- Carries the air from one trumpet valve to the next, and helps to hold the two valve casings together.
- Neighbours: two parallel brass casings, 19 mm outside and 17 mm in the bore, axes 24 mm apart. The port's axis crosses both at right angles.
- The trumpet's tubes have an 11.7 mm bore, the pistons' passages 11.4 mm. Each casing wall may be opened to suit the part.
- A piston slides in each bore with 0.04 mm clearance on diameter, so nothing may stand into the bores. They are finished after joining.
- Airtight at 0.15 bar; wet with breath and valve oil.
- 40,000 a year, two in each trumpet.

The port must keep an 11.7 mm bore across a gap of only 5 mm. I use seamless C260 brass tube, 12.7 x 0.5 mm, sawn to length.

A tube butted against the casings would be held by the edge of its 0.5 mm wall. Let through the 1 mm casing walls, it gets a braze all round its outside instead. The holes are 12.75 mm, which leaves 0.05 mm on diameter for the silver braze.

Both ends are hollowed across the tube to 17.1 mm diameter, on centres 24 mm apart. They follow the casing bores and stop 0.05 mm short of them, clear of the pistons. That leaves the tube 6.9 mm long at its shortest and about 12.5 mm at its sides. The outside is silver-plated with the casings.

The model, in CadQuery:

```python
"""Connecting port."""

import cadquery as cq

TUBE_D, WALL = 12.7, 0.5
BORE = TUBE_D - 2 * WALL
PLAY = 0.1
PITCH = 24
CASING_BORE = 17
PORT_END_D = CASING_BORE + PLAY  # the port ends just short of the casing bores


def cross_cut(d, at, length=30):
    """A cylinder of diameter d across the tube, which hollows its end."""
    return cq.Workplane("YZ", origin=at).circle(d / 2).extrude(length / 2, both=True)


def straight(length, d, bore):
    return cq.Workplane("XY").circle(d / 2).circle(bore / 2).extrude(length)


link = straight(PITCH, TUBE_D, BORE)
for z in (0, PITCH):
    link = link.cut(cross_cut(PORT_END_D, (0, 0, z)))

result = link
```
